Where a robot's lift-off hood meets its fixed rear cover, a 0.7 mm seam slants at 46 degrees down each flat side, and rain must not get through. This part belongs to the cover and backs the seam from inside, holding a foam strip 12 mm wide and 4 mm thick that the hood squeezes to 2.8 mm. Both panels are 1.5 mm thick with their inner faces level. Above the deck, the roof's inner face is at 223.5 mm, where a similar foam strip continues across, and a sill that leads water outside ends at 18 mm. That sill is the hood's and runs on behind the cover, below this part; to come off, the hood is lifted 11 mm and then drawn forward. Cables are clipped 22 mm inside the panels. Each robot has two seams, so the yearly need is 200.

The foam needs a firm shelf 2.8 mm behind the panels, while the part itself has to lie flat on the cover. A joggled strip does both. It is laser-cut and bent from 1.5 mm DC01, like the panels, and spot-welded to the cover on a land 16 mm wide.

The shelf is 24 mm wide and reaches 16 mm past the seam behind the hood, so the foam is backed on both sides of the gap. The whole strip stands only 4.3 mm inward, well clear of the cables.

The shelf's ends are cut at the seam's angle, so the upper one lies parallel to the roof, 4.6 mm below it, which leaves room for the foam there and its backing. The lower one stops 31 mm above the deck, 13 mm over the sill. That lets water drain outside, and the hood's sill, lifted 11 mm, passes below with 2 mm to spare. Both ends are alike, so one shape fits left and right.

CAD program (CadQuery, mm):

```python
"""Side lap. Backs the slanting seam up to the roof's lap. It drains over the sill, outside the deck.
Origin: on the seam at the strip's mid-length, 127.7 mm above the deck, at the panels' inner face.
x runs along the seam, y toward the cover and z outward."""

import math
import cadquery as cq

SKIN, SKIN_R = 1.5, 2.5
HOOD_H = 225
SEAM_LOW = 79
SEAM_HIGH = 292
SEAM_LAP = 16
LAP_FOOT, GASKET_BACK = 31, 4
SKIN_OUT = SKIN + SKIN_R
FOAM_FITTED = 2.8


def sin(degrees):
    return math.sin(math.radians(degrees))


def tan(degrees):
    return math.tan(math.radians(degrees))


def both_sides(half):
    """The whole outline from its right half."""
    return [*half, *[(-x, y) for x, y in reversed(half)]]


EAVE = HOOD_H - SKIN_OUT
SEAM_TOP = EAVE - 0.5  # from here the seam runs square into the fold


def lap_strip(length):
    """Welded inside the cover and joggled to hold a strip of foam behind the seam, which runs along x"""
    line = [(2 * SEAM_LAP, 0), (SEAM_LAP, 0), (SEAM_LAP / 2, -FOAM_FITTED), (-SEAM_LAP, -FOAM_FITTED)]
    bend = math.degrees(math.atan2(FOAM_FITTED, SEAM_LAP / 2))
    shift = SKIN * tan(bend / 2)
    other = [(y + dy, z - SKIN) for (y, z), dy in zip(line, (0, shift, shift, 0))]

    def fold(point):
        return cq.selectors.NearestToPointSelector((0, *point))

    return (
        cq.Workplane("YZ")
        .polyline([*line, *reversed(other)])
        .close()
        .extrude(length / 2, both=True)
        .edges(fold(line[1]) + fold(other[2]))
        .fillet(2 * SKIN)
        .edges(fold(other[1]) + fold(line[2]))
        .fillet(SKIN)
    )


SEAM_SLOPE = math.degrees(math.atan2(SEAM_TOP, SEAM_HIGH - SEAM_LOW))
LAP_TOP = HOOD_H - 2 * SKIN - FOAM_FITTED - 0.3
LAP_L = (LAP_TOP - LAP_FOOT) / sin(SEAM_SLOPE)


def pointed(length, front):
    """A strip along the slanting seam, from the gasket's back to a front edge, cut to meet the roof."""
    return both_sides([(length / 2 - (GASKET_BACK - y) / tan(SEAM_SLOPE), y) for y in (front, GASKET_BACK)])


lap = lap_strip(LAP_L - 2 * (2 * SEAM_LAP - GASKET_BACK) / tan(SEAM_SLOPE)).union(
    cq.Workplane("XY", origin=(0, 0, -FOAM_FITTED))
    .polyline(pointed(LAP_L, -SEAM_LAP))
    .close()
    .extrude(-SKIN)
)

result = lap
```
